- Seals the open side of an ink tank with five colours, for good.
- The tank is milled from black polypropylene. Its open face has five chambers, 12 high, with walls 3 thick between them, and narrow risers above.
- Datum: the tank's front end, and its underside.
- The face is 88 high over the whole length of 128 between two end rims, which are 3 wide and stand 1.5 proud. From 46 to the rear it continues up to 133 high.
- Free space in front of the face: 4 mm.
- Pressure: 0.3 bar when the heads are purged.
- UV-curing ink inside; light would set it. No colour may creep into the next.
- 100 a year.

Five colours behind 3 mm walls need a joint along every wall. Glue holds poorly on polypropylene, so the lid is of the same black polypropylene and is welded on with a hot plate, which joins all walls at once. Black also keeps light from the ink.

The lid is 3 mm thick. At 0.3 bar, over a 12 mm chamber, it is stressed to 0.03 × 12² / (2 × 3²) = 0.24 MPa, so strength does not limit it. It stands 1.5 mm above the rims and stays within the free space.

Its outline follows the tank's, with an 8 mm radius in the inner corner. At the two ends it is 1 mm short of the rims, so it is 126 mm long and drops between them even when hot from the plate. Gaps of 0.1 mm would do only for a cold lid: polypropylene grows by about 0.00015 per K, so 10 K already take 128 × 0.00015 × 10 = 0.19 mm, nearly both of them. A mean of 80 K takes 126 × 0.00015 × 80 = 1.5 mm of the 2 mm that there are now. The welding jig must hold the lid midway between the rims, so that it grows by no more than 0.8 mm toward either. The tank's end walls are 10 mm thick with their rims, which still leaves 6 mm to weld.

It has no holes, and no ribs that would disturb the weld. Laser cutting from sheet is all it needs.

The model, in CadQuery:

```python
"""Tank lid.

x runs from the tank's front to its rear, and z up. The tank's front end is at x = 320, its underside at z = 21 and its open face at y = -30; the lid lies on the -y side of that face.
"""

import cadquery as cq

UNIT_H = 162
SPINE_T = 8
HEADS, HEAD_PITCH, HEADS_Z = 5, 15, 85
TANK_X = (320, 454)
TANK_Y = (-30, 12)
TOWER_X = 366
TANK_FLOOR = 8
TANK_LID_T = 3
TANK_RIM = (3, 1.5)
RIM_GAP = 1  # at each end, for the lid's growth when it is hot from the welding plate
CHAMBER_H = 12
INK_DROP = 26
SPINE_Z = UNIT_H - SPINE_T


def row(count, pitch, middle=0):
    return [middle + pitch * (k - (count - 1) / 2) for k in range(count)]


def side_plane(y):
    """A workplane at y, with its axes along x and z."""
    return cq.Workplane("XZ", origin=(0, y, 0))


def inset(span, by):
    return (span[0] + by, span[1] - by)


CHAMBER_FLOORS = row(HEADS, HEAD_PITCH, HEADS_Z - INK_DROP)
TANK_Z = inset((CHAMBER_FLOORS[0], CHAMBER_FLOORS[-1] + CHAMBER_H), -TANK_FLOOR)


def tank_outline(plane, xs, radius=8):
    """The low part over the chambers, and the higher part over the risers."""
    return (
        plane.moveTo(xs[0], TANK_Z[0])
        .lineTo(xs[1], TANK_Z[0])
        .lineTo(xs[1], SPINE_Z)
        .lineTo(TOWER_X, SPINE_Z)
        .lineTo(TOWER_X, TANK_Z[1] + radius)
        .tangentArcPoint((TOWER_X - radius, TANK_Z[1]), relative=False)
        .lineTo(xs[0], TANK_Z[1])
        .close()
    )


outline = tank_outline(side_plane(TANK_Y[0]), inset(TANK_X, TANK_RIM[0] + RIM_GAP))
lid = outline.extrude(TANK_LID_T)

result = lid
```
